This is the soft sleeve on each handle of a pair of one-hand pliers: two per tool, 200,000 a year. Measure x from the tool's pivot along the handle, and z from the middle of the steel.

The handle is a plated steel tang, 12.2 mm wide and 2.5 mm thick, ending at x = 115 with 5.5 mm corner radii. It has 4 mm through holes on its midline at x = 60, 80 and 100. Cover it from x = 30.5. A spring wire sweeps past both faces, its nearest surface 2.85 mm from the middle plane. The two sleeves' ends knock together at full squeeze.

The hand presses with up to 100 N at mid-length, often with oil on it, and the sleeve mustn't creep off. We have a small moulding machine but no dip line. Any marks left from making it may show only on the back.

Soft PVC moulded straight onto the tang needs no glue and no fitting work. The melt fills the three 4 mm holes and joins front to back, so the sleeve is keyed against creeping off.

The skin is 1.1 mm on the back, sides and end, and 1.4 mm in front. The thicker front fills first and presses the tang down on the mould's pins, so the steel stays in place. Four 2.5 mm pins at x = 50, 70, 90 and 110 leave their holes in the back only, between and beyond the keys.

The front face lies 1.25 + 1.4 = 2.65 mm from the middle plane, 0.2 mm clear of the spring wire. The whole grip is 14.4 mm wide and 5 mm thick. Its long edges are rounded to 1.2 mm for the hand, and the mouth has a 0.9 mm lip radius.

The part in CadQuery (millimetres):

```python
"""Grip."""

import cadquery as cq

LEVER_T = 2.5
TANG_W = 12.2
TANG_END, TANG_R = 115, 5.5
KEY_X, KEY_D = (60, 80, 100), 4  # holes in the tang that lock the grip on
GRIP_START, GRIP_EDGE_R = 30.5, 1.2
GRIP_LIP_R = 0.9
GRIP_WALL = 1.1
GRIP_FACE = 1.4  # the front skin is thicker: it fills first, and presses the tang on the mould's pins
PIN_X, PIN_D = (50, 70, 90, 110), 2.5  # the marks of those pins, on the back only


def tang(skin, bottom, height):
    """The tang from the grip's mouth on, with a skin round its outline."""
    return (
        cq.Workplane("XY", origin=(GRIP_START, 0, bottom))
        .box(TANG_END + skin - GRIP_START, TANG_W + 2 * skin, height, centered=(False, True, False))
        .edges("|Z and >X")
        .fillet(TANG_R + skin)
    )


grip = tang(GRIP_WALL, -LEVER_T / 2 - GRIP_WALL, GRIP_WALL + LEVER_T + GRIP_FACE)
grip = grip.faces("|Z").edges("not <X").fillet(GRIP_EDGE_R)
grip = grip.faces("<X").edges().fillet(GRIP_LIP_R)

keys = (
    cq.Workplane("XY", origin=(0, 0, -LEVER_T / 2))
    .pushPoints([(x, 0) for x in KEY_X])
    .circle(KEY_D / 2)
    .extrude(LEVER_T)
)
pins = (
    cq.Workplane("XY")
    .pushPoints([(x, 0) for x in PIN_X])
    .circle(PIN_D / 2)
    .extrude(-2 * LEVER_T)
)

result = grip.cut(tang(0, -LEVER_T / 2, LEVER_T).cut(keys)).cut(pins)
```
